Two of a drone's four motor pods carry a spray head, and this part hangs it there; 80 are needed a year. The pod's flat floor is tilted 7° from level along the arm, and the head must hang plumb. Two M4 screws hold the part to the floor, 24.5 mm to each side of its centre, across the arm. The head's shoulder belongs 100 to 120 mm below the floor. Above the shoulder it has a spigot of 18 mm diameter, 24 mm long, with an M4 thread from the side 12 mm up. On the side away from the drone's middle, its valve and hose barb stand up beside the part, to 96 mm above the shoulder and as near as 17.5 mm to the spigot's axis. The head weighs 0.37 kg and shakes in flight, its 3 mm lead comes down from the pod through an 8 mm hole at the floor's centre, by which rain also leaves the pod, and spray chemicals and rain run over everything.

The awkward point is the 7° between floor and stem. Printed in PA12 powder, the tilted flange costs nothing extra, while a turned part would need a second set-up; and 80 a year is too few for a mould.

The flange is 64 mm across and 4 mm thick, square to the pod. From it a plumb tube drops 112 mm, 26 mm outside with an 18.2 mm bore. The spigot goes into the bore and the lead runs down inside it, out of the spray.

Rain from the pod runs down the bore too, and the spigot shuts it below: with no way out, up to 88 mm of water could stand over the head's lead. So a 5 mm drain goes through the wall on the side away from the valve. It is centred 86 mm below the floor, which puts its lower edge 0.5 mm below the spigot's top.

The lowest 25 mm of the bore, round the spigot, are 18.4 mm wide. A printed bore can come out 0.3 mm small: 18.2 mm could then be 0.1 mm too tight for the spigot, while 18.4 mm still leaves it 0.1 mm of play. The cross screw pulls the spigot against the wall and takes up the play.

If the head shakes sideways at 5 g, that is 18 N at about 160 mm, or 2.9 N m. The tube's 1,310 mm³ then sees about 2 MPa. The flange is the place that bends, so a cone from 38 mm down to 26 mm joins it to the tube.

At the foot the tube thickens to 32 mm round the spigot, which leaves 1.5 mm to the valve. A flat spot seats the head of the cross screw.

The model, in OpenSCAD:

```openscad
// Spray stem. It hangs plumb from a flange that is square to the rotor's axis.

$fn = 144;
eps = 0.01;

SIDES = [-1, 1];
CLEAR_4 = 4.5;  // clearance hole
LEAD_IN = 0.5;
FRONT_RISE = 7;
SADDLE_BOLT_Y = 24.5;
CAP_SCREW_Y = SADDLE_BOLT_Y;
STEM_D = 26;
STEM_BORE = 18;
STEM_L = 112;
STEM_FLANGE = 4;
STEM_FLANGE_D = 64;
STEM_FILLET = 10;
SPRAY_SCREW = 12;
SPIGOT_TOP = 24 - STEM_L;  // the bore is wider from just above here down, as a printed one can come out small
DRAIN_D = 5;  // rain from the pod leaves the bore at the spigot's top, away from the valve

// The stem's wall; its inside is left rough for the bore to clear.
module stem_wall() {
    rough = STEM_BORE / 2 - 1;
    rotate_extrude()
        offset(r = -STEM_FILLET) offset(delta = STEM_FILLET)
            polygon([
                [rough, STEM_FLANGE],
                [19, STEM_FLANGE],
                [19, -STEM_FLANGE],
                [STEM_D / 2, -22],
                [STEM_D / 2, -STEM_L + 30],
                [STEM_D / 2 + 3, -STEM_L + 24],
                [STEM_D / 2 + 3, -STEM_L],
                [rough, -STEM_L]
            ]);
}

module bore() {
    rotate_extrude()
        polygon([
            [0, STEM_FLANGE],
            [STEM_BORE / 2 + 0.1, STEM_FLANGE],
            [STEM_BORE / 2 + 0.1, SPIGOT_TOP + 1],
            [STEM_BORE / 2 + 0.2, SPIGOT_TOP + 1],
            [STEM_BORE / 2 + 0.2, LEAD_IN - STEM_L],
            [STEM_BORE / 2 + 0.2 + LEAD_IN + eps, -STEM_L - eps],
            [0, -STEM_L - eps]
        ]);
}

// Puts its children in the flange's frame, with the top face at z = 0.
module on_flange() {
    rotate([0, -FRONT_RISE, 0]) children();
}

difference() {
    union() {
        // The stem ends inside the flange.
        difference() {
            stem_wall();
            on_flange()
                translate([0, 0, -STEM_FLANGE / 2])
                    cylinder(d = STEM_FLANGE_D, h = 4 * STEM_FLANGE);
        }
        on_flange()
            translate([0, 0, -STEM_FLANGE])
                cylinder(d = STEM_FLANGE_D, h = STEM_FLANGE);
    }

    bore();

    // cap screws
    on_flange()
        for (j = SIDES)
            translate([0, j * CAP_SCREW_Y, -STEM_FLANGE - eps])
                cylinder(d = CLEAR_4, h = STEM_FLANGE + 2 * eps);

    // spray screw and the seat of its head, through one wall
    translate([0, 0, SPRAY_SCREW - STEM_L])
        rotate([-90, 0, 0]) {
            cylinder(d = CLEAR_4, h = STEM_D);
            translate([0, 0, STEM_D / 2 + 2])
                cylinder(d = 9, h = 3);
        }

    // drain
    translate([0, 0, SPIGOT_TOP + 2])
        rotate([0, -90, 0])
            cylinder(d = DRAIN_D, h = STEM_D);
}
```
